- Job: carries the deck of a 5 t transfer cart from one side girder to the other. Six stand 418 mm apart; 180 a year.
- Datum: underside of the deck plate, on the cart's centre line.
- Girders: flat inner faces at 978 mm to each side, reaching 222 mm down. Nothing may hang lower.
- Deck: 8 mm steel plate, lying on top.
- Ribs: 8 mm plates run fore and aft between neighbouring members, at the centre line and 490 mm to each side.
- Two cable tubes, 42.4 mm outside, pass through fore and aft, 120 mm to each side, axes 72 mm down. They are pushed through all six members once these are in place, and may be slightly bowed.
- Load: a 5,000 kg die may stand over one member, spread over the middle 1,000 mm. Sag at most 2 mm.
- Indoors, oil and dust.

The load gives 49 kN x (1.956/4 - 1.0/8) m = 17.9 kN m. A UPN 200 channel has 191 cm³, so it works at 94 MPa and sags about 1.7 mm. It also stays 22 mm above the lower limit.

S235 channel is sawn to 1,956 mm to fit between the girders. Its open side lets a rib reach the web, and the flat back takes the end of the next rib.

UPN 200 is 200 x 75, with an 8.5 mm web and tapered flanges 11.5 mm thick at mid-width. Plain 10 mm walls would carry the load too, at 97 MPa and with 1.8 mm of sag, but they are not a stock rolled section.

The flanges are 13.8 mm thick at the web, and their root radii end 24.4 mm from the channel's top and bottom. The ribs' designer is asked to notch each rib 15 mm deep under the top flange, to cut off both its corners at the web by 12 mm, and to make it 409.5 mm long, from the web to the back of the next member.

The tube holes are 48 mm, 5.6 mm over the tube, so that a bowed tube still slides through. Their centres lie 2.8 mm above the tube's axis, so the tube rests on the bottoms of the holes. They sit in the web, clear of both flanges, and cost the section there about 3% of its stiffness.

The part in OpenSCAD (millimetres):

```openscad
// Cross member, of UPN 200 channel. x runs up from its mid-height, so the deck's underside is at x = 100; y runs from the web's back to the open side, z across the cart.

$fn = 96;

WIDTH = 2200;
DECK_Z = 280;
LIP = 12;
DECK_T = 8;
SKIN_X = WIDTH / 2 - LIP;
UNDER_DECK = DECK_Z - DECK_T;
GIRDER_W = 110;
BAY_X = SKIN_X - GIRDER_W;
CHANNEL_H = 200;
CHANNEL_W = 75;
CHANNEL_T = 8.5;  // the web
FLANGE_T = 11.5;  // at half the channel's width
FLANGE_TAPER = 0.08;
ROOT_R = 11.5;
TOE_R = 6;
ROOT_X = CHANNEL_H / 2 - FLANGE_T - FLANGE_TAPER * (CHANNEL_W / 2 - CHANNEL_T);  // the flange's inner face at the web
TOE_X = CHANNEL_H / 2 - FLANGE_T + FLANGE_TAPER * CHANNEL_W / 2;  // and at its edge
CONDUIT_D = 42.4;
CONDUIT_X = 120;
CONDUIT_Z = 200;
CONDUIT_HOLE = 48;
SIDES = [1, -1];
EPS = 0.1;

// The space between the flanges, and beyond their edges
module opening() {
    offset(r = -TOE_R) offset(delta = TOE_R)
        offset(r = ROOT_R) offset(delta = -ROOT_R)
            polygon([
                [-ROOT_X, CHANNEL_T], [ROOT_X, CHANNEL_T],
                [TOE_X, CHANNEL_W], [CHANNEL_H, CHANNEL_W],
                [CHANNEL_H, 2 * CHANNEL_W], [-CHANNEL_H, 2 * CHANNEL_W],
                [-CHANNEL_H, CHANNEL_W], [-TOE_X, CHANNEL_W]
            ]);
}

module section() {
    difference() {
        translate([-CHANNEL_H / 2, 0])
            square([CHANNEL_H, CHANNEL_W + EPS]);
        opening();
    }
}

difference() {
    linear_extrude(height = 2 * BAY_X, center = true)
        section();
    for (s = SIDES)
        translate([CONDUIT_Z + (CONDUIT_HOLE - CONDUIT_D) / 2 - UNDER_DECK + CHANNEL_H / 2, -EPS, s * CONDUIT_X])
            rotate([-90, 0, 0])
                cylinder(h = CHANNEL_T + 2 * EPS, r = CONDUIT_HOLE / 2);
}
```
